An underwater vehicle pays out a thin optical fibre through the middle of its tail, between four propellers. We need the tube that leads it clear.

Distances run aft from the tail's end face. The wall there is 18 thick with a 20.4 hole; inside, there is room for an M20 x 1.5 nut, 10 high. Propeller tips pass 25 from the axis, close to the face. From 37 to 39 a guard ring of 38 bore surrounds the tube, and is slid on from behind. A separate guide closes the far end: M12 x 1.75, stem 27 long, shoulder 16 across. Its shoulder must sit 120 to 170 aft.

The fibre must never catch. Allow a 50 N sideways knock at 178. Sea water; 20 a year.

Acetal turns cleanly, is slippery for the fibre and does not corrode, so the tube is one turned piece.

A 20 mm stem passes the wall and takes the nut, with 3 to spare. Outside, a 41 mm shoulder seats on the tail and stays 4.5 inside the propeller tips. From there the tube tapers to 24 at its end, 143 aft. At the guard it measures 37, so the 38 ring slides over it.

One plain bore of 10.2, the drill size for M12, runs from the stem's mouth to the thread. A first part of 12.5 would end in a ledge 1.15 high that faces the fibre as it runs aft; even sloped over 0.4, it would stand at 71 degrees to the axis, and a loose loop could catch on it. The bore is drilled right through from one end, because two drillings could meet in a step. The last 30 mm are threaded M12 for the guide.

The weakest section is the thread relief in the stem, 18 outside and 10.2 inside. A 50 N knock at 178 bends it with 8.9 N m, which is 17 MPa, a little over a quarter of what acetal bears.

CAD program (build123d, mm):

```python
"""Fibre tube."""

import math
from collections import namedtuple
from build123d import *

TAIL_Y = 1100
LIP_R = 111
CONE_ROOM = [(LIP_R + 0.2, 853), (106.8, 880), (97, 920), (81, 968), (60, 1016), (38, 1060), (26, 1082)]
TUBE_L = 143
TUBE_R = 20.5
TUBE_END_R = 12
Turned = namedtuple("Turned", "outer inner grooves", defaults=((),))  # (radius, place[, chamfer]) along the axis; grooves: (root radius, start, width)


def outline(points, plane=Plane.XY):
    """A face through (u, v) or (u, v, corner radius)."""
    face = Face(Wire.make_polygon([p[:2] for p in points]))
    for u, v, *radius in points:
        if radius:
            face = face.fillet_2d(radius[0], [face.vertices().sort_by_distance((u, v, 0))[0]])
    return plane * face


def rectangle(u0, u1, v0, v1, radius=0):
    return [(u, v, radius) if radius else (u, v) for u, v in ((u0, v0), (u1, v0), (u1, v1), (u0, v1))]


def contour(profile):
    """The outer and the inner line of a turned piece, with their chamfers."""
    ring = [*profile.outer, *reversed(profile.inner)]
    corners = []
    for before, p, after in zip(ring[-1:] + ring, ring, ring[1:] + ring):
        cut = [tuple(a + (b - a) * p[2] / math.dist(p[:2], q[:2]) for a, b in zip(p[:2], q)) for q in (before, after)] if len(p) > 2 else [p]
        corners.append(cut)
    count = len(profile.outer)
    return sum(corners[:count], []), sum(corners[count:], [])[::-1]


def turn(profile, axis=Axis.Z):
    """Revolves a profile into the piece that is being built, and cuts its grooves."""
    plane = Plane.XZ if axis == Axis.Z else Plane.XY
    outer, inner = contour(profile)
    revolve(outline(outer + inner[::-1], plane), axis=axis)
    for root, start, width in profile.grooves:
        revolve(outline(rectangle(root, root + 10, start, start + width), plane), axis=axis, mode=Mode.SUBTRACT)


TUBE_THREAD_L = TAIL_Y - CONE_ROOM[-1][1]
TUBE_NUT_H, TUBE_BORE_R = 10, 5.1  # one plain bore up to the thread: the fibre would catch on a step
TUBE_STEM, GUIDE_STEM = TUBE_THREAD_L + TUBE_NUT_H + 3, 27
TUBE = Turned([(10, -TUBE_STEM, 1), (10, 0), (TUBE_R, 0, 0.3), (TUBE_R, 4), (TUBE_END_R, TUBE_L, 1)],
              [(TUBE_BORE_R, -TUBE_STEM, 1), (TUBE_BORE_R, TUBE_L - GUIDE_STEM - 3), (6, TUBE_L - GUIDE_STEM - 3),
               (6, TUBE_L)], [(9, -3, 3)])

with BuildPart() as tube:
    turn(TUBE)

result = tube.part
```
